Two hinges, 136 mm apart on one upright line, join a solar wing's yoke to its drive. You design the moving half; two a year.

Datum: the pin's axis and the hinge's middle. x points to the yoke.
- Yoke: a flat face at x = 12.5 with M4 threads at y = -18.5, z = ±32 and ±58.
- Pin: 8 mm, in a bush 10 mm outside and 12 long.
- The fixed half's cheeks stand 17 mm apart. Its leaf has a face at x = -8, from y = -7 to -27, which must stop the hinge when open. It folds by 30 degrees.
- A sprung 3 mm pin, parallel to the axis at (0, -18.5), springs 3.5 mm out of the cheek at z = 8.5, the lower one on the craft, and must lock the open hinge by itself.
- From z = 21 to 64 on either side, a spring 14 mm across or a damper of 20 surrounds the axis; the damper's arm hooks over a corner at (8, -7).

The drive's 240 N m crosses the pair in ground tests. Dry, in vacuum.

The torque crosses the two hinges as opposite forces: 240 N m / 0.136 m = 1.8 kN each. On an 8 x 12 mm bush that is 18 MPa.

The lug is milled from 6061-T6 plate, so knuckle, stop and leaf are one piece, and the bush's 10 mm seat is reamed. The knuckle is 16 mm wide, half a millimetre clear of each cheek. Below the pin it becomes a square heel whose flat side lies at x = -8. That side meets the fixed leaf when the hinge is open, so the stop needs no extra piece.

The leaf is 136 mm long, 20 wide and 4.5 thick. It starts 7 mm below the axis, where the springs end, and takes all four screws.

In the heel's face at z = 8 is a 3.2 mm hole for the locking pin. A slope beside it, 3.5 mm high, pushes the pin back into its cheek as the hinge swings open. The thin leaf between knuckle and screws should be proof-loaded before the ground test.

The part in build123d (millimetres):

```python
"""Yoke lug."""

from functools import cache
from build123d import *

PANEL_T = 17
PANEL_GAP = 25
LEAF_L, KNUCKLE_R, LEAF_TOP, LEAF_OFF, LIP_TO = 136, 8, 7, 10, 33  # sizes shared with the wing's panel hinges, whose axis stands LEAF_OFF off a panel's face
LEAF_FACE, LEAF_FOOT, HEEL_Y = PANEL_GAP / 2, LEAF_OFF + PANEL_T, -LEAF_OFF - PANEL_T / 2
LUG_W = 16
LEAF_SCREWS = (-58, -32, 32, 58)
LATCH_D = 3
LATCH_LIFT = 3.5
CLEARANCE = {3: 3.4, 4: 4.5, 5: 5.5, 6: 6.6, 8: 9}
HEAD = {3: (5.5, 2.5), 4: (7, 3), 5: (8.5, 4), 6: (10, 5), 8: (13, 6)}  # ISO 4762: across, key
UP = (Align.CENTER, Align.CENTER, Align.MIN)
FLIP, CUT = Rot(180, 0, 0), Mode.SUBTRACT


def on(frame, spots, z=0, down=False):
    """A place for each spot at the height z of a frame, looking up or down."""
    return [frame * Pos(x, y, z) * (FLIP if down else Pos()) for x, y in spots]


def at_height(spots, z, down=False):
    return Locations(*on(Pos(), spots, z, down))


def facing(at, way):
    return Location(Plane(at, z_dir=way))


def block(x0, x1, y0, y1, z0, z1, mode=Mode.ADD):
    with Locations((x0, y0, z0)):
        Box(x1 - x0, y1 - y0, z1 - z0, align=Align.MIN, mode=mode)


def boss(d, z0, z1, mode=Mode.ADD):
    with Locations((0, 0, z0)):
        Cylinder(d / 2, z1 - z0, align=UP, mode=mode)


def drilled(d, depth):
    boss(d, -depth, 0, CUT)


def counterbored(m, depth, sunk):
    drilled(CLEARANCE[m], depth)
    drilled(HEAD[m][0] + 1, sunk)


def prism(points, z0, z1, plane=Plane.XY, mode=Mode.ADD):
    with BuildSketch(plane.offset(z0)) as outline:
        Polygon(*points, align=None)
    extrude(outline.sketch, z1 - z0, plane.z_dir, mode=mode)


def leaf_screws(x):
    """The places of a leaf's screws on the plane at x, heads toward the pin."""
    return [facing((x, HEEL_Y, z), (-1, 0, 0)) for z in LEAF_SCREWS]


def leaf_plate(lip, reach=LEAF_FACE):
    if reach > LEAF_FACE:
        side = [(KNUCKLE_R, 30), (reach - 4.5, LEAF_L / 2), (reach, LEAF_L / 2)]
        prism(side + [(x, -z) for x, z in side[::-1]], LEAF_TOP, LEAF_FOOT, Plane.XZ)
    else:
        block(KNUCKLE_R, reach, -LEAF_FOOT, -LEAF_TOP, -LEAF_L / 2, LEAF_L / 2)
    if lip:
        block(reach, LIP_TO, -LEAF_OFF, -LEAF_TOP, -LEAF_L / 2, LEAF_L / 2)
    with Locations(*leaf_screws(0)):
        counterbored(4, reach, reach - 4.5)


def knuckle(z0, z1):
    """Round about the pin; its heel meets the other leaf when the hinge is open."""
    boss(2 * KNUCKLE_R, z0, z1)
    block(-KNUCKLE_R, KNUCKLE_R, -LEAF_FOOT, 0, z0, z1)


@cache
def make_lug(lip, reach=LEAF_FACE):
    top = LUG_W / 2
    with BuildPart() as lug:
        leaf_plate(lip, reach)
        knuckle(-top, top)
        boss(10, -top, top, CUT)
        with at_height([(0, HEEL_Y)], top):
            drilled(LATCH_D + 0.2, LATCH_LIFT + 1)
        prism([(-KNUCKLE_R, top - LATCH_LIFT), (-2.6, top), (-KNUCKLE_R, top)], 12, LEAF_FOOT, Plane.XZ, CUT)  # lead-in for the latch
    return lug.part


result = make_lug(False)
```
